When a rover tilts sideways on a step, the laptop on its roof must not slide off. Soft pads hold it from below; one stop at each side backs them up. That makes two a year.

- The laptop is 359 mm wide and weighs 2 kg. Its base lies 6 to 20 mm above the board it rides on, and the shut lid reaches to 25 mm.
- The board has a hole for an M4 screw at each side, 14.5 mm out from the laptop's flank.
- The laptop must lift straight out, and open and shut freely.
- Take its full weight, 20 N, sideways at the top of its base.
- Students' hands and sleeves pass close by.

An angle on the existing M4 hole is all this takes. It is laser-cut from 2 mm 5052-H32 sheet, 16 mm wide, and bent once.

The foot points away from the laptop, so the upright's smooth outer face meets the flank and the screw stays in reach. With the 4.5 mm hole 14 mm from that face, the gap is 0.5 mm: the laptop lifts out freely but can't gather speed before it touches.

The upright stands 28 mm above the board, 3 mm over the shut lid. At the base's top edge, 20 N acts 18 mm above the foot's upper face: 20 x 18 / (16 x 2^2 / 6) = 34 MPa, which is low for this alloy. The far corners are rounded to 2 mm, and the piece is tumbled and painted so that it doesn't catch sleeves.

CAD program (CadQuery, mm):

```python
"""Laptop stop.

The origin lies on the foot's upper face, 2 above the board, and 4 out from the upright's outer face; +y points away from the laptop.
"""

import cadquery as cq

SHEET_T, SHEET_BEND = 2, 2
BRACKET_W, BRACKET_LEG, BRACKET_HOLE = 16, 22, 14
LAPTOP_SIZE = (359, 247, 14)
PAD_SIZE = (110, 26, 6)
CLEAR = {3: 3.4, 4: 4.5, 5: 5.5, 6: 6.6}

upright = PAD_SIZE[2] + LAPTOP_SIZE[2] + 8
back = SHEET_T + SHEET_BEND
corner = 2

result = (
    cq.Workplane("YZ")
    .moveTo(BRACKET_LEG - back, -SHEET_T)
    .lineTo(0, -SHEET_T)
    .tangentArcPoint((-back, SHEET_BEND), relative=False)
    .lineTo(-back, upright - SHEET_T)
    .lineTo(-SHEET_BEND, upright - SHEET_T)
    .lineTo(-SHEET_BEND, SHEET_BEND)
    .tangentArcPoint((0, 0), relative=False)
    .lineTo(BRACKET_LEG - back, 0)
    .close()
    .extrude(BRACKET_W / 2, both=True)
    # round far corners of the foot and the upright
    .edges("(|Z and >Y) or (|Y and >Z)")
    .fillet(corner)
    .copyWorkplane(cq.Workplane("XY", origin=(0, BRACKET_HOLE - back, 0)))
    .hole(CLEAR[4])
)
```
